Four of these hold the skirt of a robot's welded steel cover down to its floor plate, so 4,000 are needed a year. Each joins the cover's upright inner face to an M5 screw that comes up through the plate, its axis 12.5 mm from that face; shims under the part take up the cover's ±1 mm, and no hand can reach the screw's upper end. Two people may lift the dry 45 kg robot by its cover, which puts up to 133 N on one, and beside two of them stands a washer 20 mm across, its centre 29 mm along the wall from the screw and 33.5 mm out from it.

A plain angle does this job: 2 mm DC01, laser cut, with one bend. One leg, 24 mm high, is spot welded to the cover. The other reaches 22 mm over the plate.

Since nobody can hold a nut there, the flat leg has a 6.4 mm hole for an M5 clinch nut, 12.5 mm from the wall. The nut's 8.7 mm body stays clear of the bend.

The lug is 32 mm wide, so its edge is 16 mm from the screw, and the neighbouring washer begins at 19 mm. Lifting gives 133 × 12.5 = 1.7 N m at the bend, or 78 MPa across 32 × 2 mm.

The model, in FreeCAD:

```python
"""Shell lug. Spot welded to the shell at y = 0; it stands on a shim on the floor plate."""

import math

import FreeCAD as App
import Part
from FreeCAD import Vector

SHEET = 2
CLINCH = {3: (4.2, 6.3, 1.5), 4: (5.4, 7.9, 2), 5: (6.4, 8.7, 2), 6: (8.7, 11, 4)}  # hole, body, height
LUG_REACH = 12.5

# Sheet bent at the corner with an inside radius of its thickness
radius = SHEET
bend = radius + SHEET  # outside radius, and the bend's centre in y and z
outer_mid = bend - bend * math.sqrt(0.5)
inner_mid = bend - radius * math.sqrt(0.5)

profile = Part.Wire([
    Part.LineSegment(Vector(-16, 0, 24), Vector(-16, 0, bend)).toShape(),
    Part.Arc(Vector(-16, 0, bend), Vector(-16, outer_mid, outer_mid), Vector(-16, bend, 0)).toShape(),
    Part.LineSegment(Vector(-16, bend, 0), Vector(-16, 22, 0)).toShape(),
    Part.LineSegment(Vector(-16, 22, 0), Vector(-16, 22, SHEET)).toShape(),
    Part.LineSegment(Vector(-16, 22, SHEET), Vector(-16, bend, SHEET)).toShape(),
    Part.Arc(Vector(-16, bend, SHEET), Vector(-16, inner_mid, inner_mid), Vector(-16, SHEET, bend)).toShape(),
    Part.LineSegment(Vector(-16, SHEET, bend), Vector(-16, SHEET, 24)).toShape(),
    Part.LineSegment(Vector(-16, SHEET, 24), Vector(-16, 0, 24)).toShape(),
])
lug = Part.Face(profile).extrude(Vector(32, 0, 0))
lug = lug.cut(Part.makeCylinder(CLINCH[5][0] / 2, SHEET + 2, Vector(0, LUG_REACH, -1)))

result = lug
Part.show(result)
```
